In each pole of the breaker, a steel cage holds the contact spring. We need the cap for its mouth. When the breaker opens, the cage runs back 15 mm, then this cap strikes a buffer ring and takes the contact along.

Depths are from the cage's mouth, inward:

- **Cage:** M72 x 1.5 internal thread down to 9 mm, then a relief, and a shoulder of 65 mm bore at 12 mm.
- **Plunger:** its 36 mm neck slides through the cap.
- **Buffer:** polyurethane, 35 mm bore and 58 mm outside, strikes the cap's inner face.
- **Contact stem:** 50 mm across. Its end stands 3 mm inside the mouth when closed, and the cage may overrun 2 mm further toward it.

Expect up to 40 kN at the blow, an estimate still to be tested, over 10,000 operations. All of it lies in dry air. Nothing may stand out of the mouth. 900 a year.

The blow pushes the cap out of the cage, so the thread carries it. The cap is 12 mm thick, to screw down on the shoulder and end flush with the mouth. That engages about 8 mm of thread. If half of that length is metal, it shears at 40,000 / (π × 71 × 4) = 45 MPa.

The stem comes up to 5 mm into the mouth. A recess 51 mm wide and 6 mm deep lets it in with 1 mm to spare; a flat cap would be hit.

The recess leaves a 6 mm lip, which overhangs 7.4 mm to the plunger's neck. With the whole blow at its middle, it bends at 40,000 × 3.7 / (π × 51 × 6² / 6) = 154 MPa. The blow also dishes the whole cap, for the buffer presses at a mean radius of 24 mm and the thread holds at 35.5 mm. Across the weakest diameter, through the spanner holes, that makes 40,000 × 11.5 / π = 146,000 N mm on a section modulus of about 330 mm³ inside the thread's root: some 450 MPa, if the cage gives no help. Mild steel yields at 235 MPa and would not hold, so the steel is 42CrMo4, quenched and tempered to yield at 650 MPa or more. The cap is turned and threaded from tube.

The bore is 36.2 mm, a sliding fit on the neck. Two 4 mm holes on a 61 mm circle take a pin spanner, since no hexagon could stand out. The thread is screwed in with anaerobic locker, so that the blows don't unscrew the cap.

CAD program (build123d, mm):

```python
"""Cage cap. It runs on the plunger's neck, and is recessed for the stem's end.
Its axis is y. The cage's mouth lies at y = -302, and inward is toward -y."""

from math import cos, radians, sin
from build123d import *

def polar(radius, angle, about=(0, 0)):
    return about[0] + radius * cos(radians(angle)), about[1] + radius * sin(radians(angle))


X, Y, Z = Vector(1, 0, 0), Vector(0, 1, 0), Vector(0, 0, 1)
STANDING = (Align.CENTER, Align.CENTER, Align.MIN)
STEM_D = 50
CAGE_MOUTH = -302
CAGE_THREAD = 72
CAGE_CAP_T = 12
PIN_SPANNER_HOLE = 4
PLUNGER_NECK_D = 36


def outline(points, plane=Plane.XY):
    """A closed outline; a third number rounds that corner, or, if negative, chamfers it."""
    with BuildSketch(plane) as sketch:
        Polygon(*[point[:2] for point in points], align=None)
        for u, v, size in [point for point in points if len(point) == 3]:
            (fillet if size > 0 else chamfer)(sketch.vertices().sort_by_distance((u, v, 0))[0], abs(size))
    return sketch.sketch


def turn(profile, way=Z, at=(0, 0, 0), mode=Mode.ADD):
    """Revolves a profile of (radius, length) about the line from at along way."""
    across = Y if abs(way.X) > 0.9 else X
    revolve(outline(profile, Plane(at, x_dir=across, z_dir=across.cross(way))), Axis(at, way), mode=mode)


def boss(diameter, places, way, length, mode=Mode.ADD):
    with Locations(*[Plane(place, z_dir=way).location for place in places]):
        Cylinder(diameter / 2, length, align=STANDING, mode=mode)


def drill(diameter, places, way, depth):
    boss(diameter, places, way, depth, Mode.SUBTRACT)


def ring_y(radius, count, y, start=0, centre=(0, 0)):
    return on_y([polar(radius, start + 360 * k / count, centre) for k in range(count)], y)


def on_y(points, y):
    return [(x, y, z) for x, z in points]


bore_r, recess_r, seat, recess = PLUNGER_NECK_D / 2 + 0.1, STEM_D / 2 + 0.5, CAGE_MOUTH - CAGE_CAP_T, CAGE_MOUTH - CAGE_CAP_T / 2
with BuildPart() as cap:
    turn([(bore_r, seat), (CAGE_THREAD / 2, seat, -1), (CAGE_THREAD / 2, CAGE_MOUTH, -1), (recess_r, CAGE_MOUTH), (recess_r, recess), (bore_r, recess)], Y)
    drill(PIN_SPANNER_HOLE, ring_y((STEM_D + CAGE_THREAD) / 4, 2, CAGE_MOUTH), -Y, CAGE_CAP_T)

result = cap.part
```
